The folding radar on our toy tank needs a foot that holds it on the turret's roof. The datum is the middle of a socket in the flat roof: 2.66 long, 5.66 wide, 4 deep.

The panel pivots on a cross axis 4.3 straight above, on a steel pin 1.0 x 10. Its eye is 5.8 wide, with an O-ring of 1.0 section on each side; squeezed to 0.72 they hold the panel where a child leaves it. Your part must stop it upright and folded 90 degrees back. For that it has a toe, 8.2 wide, 1.6 to 2.4 ahead of the pivot, whose underside is 1.8 above the pivot when upright. The back of its neck is flat, 1.6 behind the pivot. The rest of the panel starts 3.5 from the pivot.

Someone will lift the tank by the panel's top edge: 1.5 N, 15.5 above the pivot. 100,000 a year.

The O-rings set the fork: 5.8 + 2 x 0.72 = 7.24 between the cheeks, in a head 11 wide and 5.2 long.

Both stops come from plain faces. The head's top is 1.8 above the pivot, so the toe lands on it when the panel is upright. The slot's floor is 1.6 below the pivot, so the neck's flat back lies on it when folded. The rear top corner is rounded by 2 for the toe, which comes down there to 1.6 above the pivot when folded; a square corner would stand 0.2 in its way. The corner also stays inside the 3.5 at which the rest of the panel starts. A low window opens the front under a 1 mm bar.

The pin's hole is 1.04 across and blind, with 0.6 left at its far end, so the pin goes in from one side and is glued.

A short column, 4 x 8, stands on the roof, and a plug of 2.6 x 5.6 x 4 is glued in the socket. Lifting gives 1.5 x 19.8 = 30 N·mm at the plug's top, or 4.7 MPa.

ABS, injection moulded; the core forms the slot and one slide the pin's hole.

The part in CadQuery (millimetres):

```python
"""Radar mast. The middle of the socket's mouth lies at x = 23.4, y = 0, z = 23.9; -x is ahead and +z is up."""

from math import sqrt
import cadquery as cq

PIN = 1.0
PIN_LENGTH = 10
ROOF_Z = 23.9
MAST_X, MAST_HALF, MAST_Z, MAST_PLUG = (20.8, 26), 5.5, (25.8, 30), (2.6, 5.6, 4)
RADAR_PIVOT = (23.4, 28.2)
RADAR_NECK = 1.6
RADAR_EYE_HALF = 2.9
O_RING_GAP = 0.72


def make_radar_mast():
    (front, rear), (low, high), (x, z) = MAST_X, MAST_Z, RADAR_PIVOT
    floor = z - RADAR_NECK

    mast = (
        cq.Workplane("YZ", origin=(front, 0, (low + high) / 2))
        .rect(2 * MAST_HALF, high - low)
        .extrude(rear - front)
        .edges("|X")
        .fillet(0.7)
    )
    rear_corner = (
        cq.Workplane("XZ")
        .moveTo(rear - 2, high)
        .threePointArc((rear - 2 + sqrt(2), high - 2 + sqrt(2)), (rear, high - 2))
        .lineTo(rear, high)
        .close()
        .extrude(MAST_HALF, both=True)
    )
    mast = mast.cut(rear_corner)

    socket = cq.Workplane("XY", origin=(x, 0, ROOF_Z))
    mast = mast.union(socket.rect(4, 8).extrude(low - ROOF_Z))
    mast = mast.union(socket.rect(*MAST_PLUG[:2]).extrude(-MAST_PLUG[2]))

    eye_gap = cq.Workplane("XY", origin=(x - RADAR_NECK, 0, floor)).box(
        5, 2 * (RADAR_EYE_HALF + O_RING_GAP), high + 1 - floor, centered=(False, True, False)
    )
    front_window = cq.Workplane("XY", origin=(front, 0, floor)).box(
        x - RADAR_NECK - front, 2 * 4.3, high - 1 - floor, centered=(False, True, False)
    )
    mast = mast.cut(eye_gap).cut(front_window)

    # Pin hole with a lead-in at its mouth
    d, lead = PIN + 0.04, 0.15
    return (
        mast.copyWorkplane(cq.Workplane("ZX", origin=(0, MAST_HALF, 0)))
        .pushPoints([(z, x)])
        .cskHole(d, d + 2 * lead, 90, depth=PIN_LENGTH + 0.4)
    )


result = make_radar_mast()
```
